In a small robot's wheel drive, this cover closes the greased gear case, and one shape must fit a left case and its mirror image, 120,000 a year in all. From the motor axis and the outside of the case's floor, the case rim is at height 13.4 and follows a band round circles of radius 13.0 at x 0 and 21.0 at x 54.75, with 1.6 mm walls and screw bosses of diameter 4.8 at (20, ±17.4) and (76.75, 0) for 2.2 mm screws; 2 mm gear pins at x 13.75 and 32.35 end at height 15, the gears end at 12.7, the second with a gate stub at radius 2.9, and the axle's 6 mm journal at x 54.75 runs on to 15. The wheel, 10 mm beyond the floor, carries 16 N and turns at 82 rpm, a stalled motor adds 45 N at the axle's teeth, and a stop 21 mm from the axle rests on the cover's edge with about 5 N.

The cover is a bearing plate as much as a lid. The axle's other bearing lies near the case floor, so the overhung wheel loads this end with about 11 N, and stalled teeth add about 19 N. In the 6.15 bore the journal bears over about 1.5 mm between the chamfers, which makes 30 / (6 × 1.5) = 3.3 MPa, low enough for a plain bearing in glass-filled nylon at 82 rpm. The glass also keeps the gear centres stiff.

It is injection moulded, 1.8 mm thick at the rim. Within the walls it is 0.5 thicker, and this step laps into the case, centres the cover and holds the grease. The outline ends flush with the case and is symmetrical about the gear line, so one mould serves both sides.

Blind seats of 2.1 take the pin ends and shut the pins in. Their bosses rise 1.1 above the plate for depth. A ring groove 0.5 deep round the second pin's seat lets the gate stub run free.

The part in FreeCAD (millimetres):

```python
"""Wheel case cover."""

import math
import FreeCAD as App
import Part
from FreeCAD import Vector

WALL = 2
DRAFT = 1
BOSS = {1.8: 3.8, 2.2: 4.8, 2.9: 6.2}
CLEAR = {1.8: 2, 2.2: 2.5, 2.9: 3.3}
SHIFT = 0.3
PINION, FIRST_WHEEL = (0.5, 10, SHIFT), (0.5, 45, -SHIFT)
FIRST_PINION, SECOND_WHEEL = (0.6, 14, SHIFT), (0.6, 48, -SHIFT)
SECOND_PINION, AXLE_WHEEL = (0.8, 12, SHIFT), (0.8, 44, -SHIFT)
GEAR_PIN_D = 2
GEAR_PIN_L = 14
GEAR_PIN_Z = 1
GEAR_ENDS = (2.6, 12.7)
GEAR_HUB = 7
THRUST_D = 4.4
GATE_ROOM = 0.5
CASE_H, CASE_TOP = 13.4, 15.2


def centres(pinion, wheel):
    return pinion[0] * (pinion[1] + wheel[1]) / 2


FIRST_X = centres(PINION, FIRST_WHEEL)
SECOND_X = FIRST_X + centres(FIRST_PINION, SECOND_WHEEL)
AXLE_X = SECOND_X + centres(SECOND_PINION, AXLE_WHEEL)
WHEEL_CASE = [(0, 13.2), (AXLE_X, 21.2)]  # circles along the gear train
WHEEL_CASE_SCREWS = [(20, 17.4), (20, -17.4), (AXLE_X + 22, 0)]


def post(d, x, z, draft=DRAFT):
    """A drafted round post of diameter d at z[0]."""
    height = z[1] - z[0]
    top = d / 2 - height * math.tan(math.radians(draft))
    return Part.makeCone(d / 2, top, height, Vector(x, 0, z[0]))


def bore(d, x, z, lead=0.3):
    """A cored pin hole from z[0] up to z[1], with a lead-in chamfer at z[0]."""
    mouth = Part.makeCone(d / 2 + lead, d / 2, lead, Vector(x, 0, z[0]))
    hole = Part.makeCylinder(d / 2, z[1] - z[0] - lead, Vector(x, 0, z[0] + lead))
    return mouth.fuse(hole)


def hull(circles, z, inset=0):
    """A plate from z[0] to z[1] with the outline that a band takes round two circles (x, r) along X."""
    (x0, r0), (x1, r1) = [(x, r - inset) for x, r in circles]
    lean = math.asin((r0 - r1) / (x1 - x0))

    def on(x, r, side):
        return Vector(x + r * math.sin(lean), side * r * math.cos(lean), z[0])

    edges = [
        Part.Arc(on(x0, r0, 1), Vector(x0 - r0, 0, z[0]), on(x0, r0, -1)).toShape(),
        Part.LineSegment(on(x0, r0, -1), on(x1, r1, -1)).toShape(),
        Part.Arc(on(x1, r1, -1), Vector(x1 + r1, 0, z[0]), on(x1, r1, 1)).toShape(),
        Part.LineSegment(on(x1, r1, 1), on(x0, r0, 1)).toShape(),
    ]
    return Part.Face(Part.Wire(edges)).extrude(Vector(0, 0, z[1] - z[0]))


def gate_groove(x, z):
    """In a lid's underside, round the thrust pad: room for the stub of the gear's gate."""
    outer = Part.makeCone(GEAR_HUB / 2 + 0.5, GEAR_HUB / 2 + 0.4, GATE_ROOM, Vector(x, 0, z))
    pad = Part.makeCone(THRUST_D / 2, THRUST_D / 2 + 0.1, GATE_ROOM, Vector(x, 0, z))
    return outer.cut(pad)


def case_lid(circles, screws, pins):
    """A cover that laps into its case."""
    underside = GEAR_ENDS[1] + 0.2
    lid = hull(circles, (CASE_H, CASE_TOP), 0.2)
    added = [Part.makeCylinder(BOSS[2.2] / 2 + 0.2, CASE_TOP - CASE_H, Vector(x, y, CASE_H)) for x, y in screws]
    added.append(hull(circles, (underside, CASE_H), WALL - 0.1))
    added += [post(4.4, x, (CASE_TOP, GEAR_PIN_Z + GEAR_PIN_L + 1.3)) for x in pins]
    lid = lid.multiFuse(added).removeSplitter()

    for x, y in screws:
        lid = lid.cut(Part.makeCylinder(CLEAR[2.2] / 2, CASE_TOP - CASE_H, Vector(x, y, CASE_H)))
    for x in pins:
        lid = lid.cut(bore(GEAR_PIN_D + 0.1, x, (underside, GEAR_PIN_Z + GEAR_PIN_L + 0.1)))
    return lid.cut(gate_groove(pins[-1], underside))


cover = case_lid(WHEEL_CASE, WHEEL_CASE_SCREWS, (FIRST_X, SECOND_X))
cover = cover.cut(bore(6.15, AXLE_X, (GEAR_ENDS[1] + 0.2, CASE_TOP)))

result = cover.removeSplitter()
Part.show(result)
```
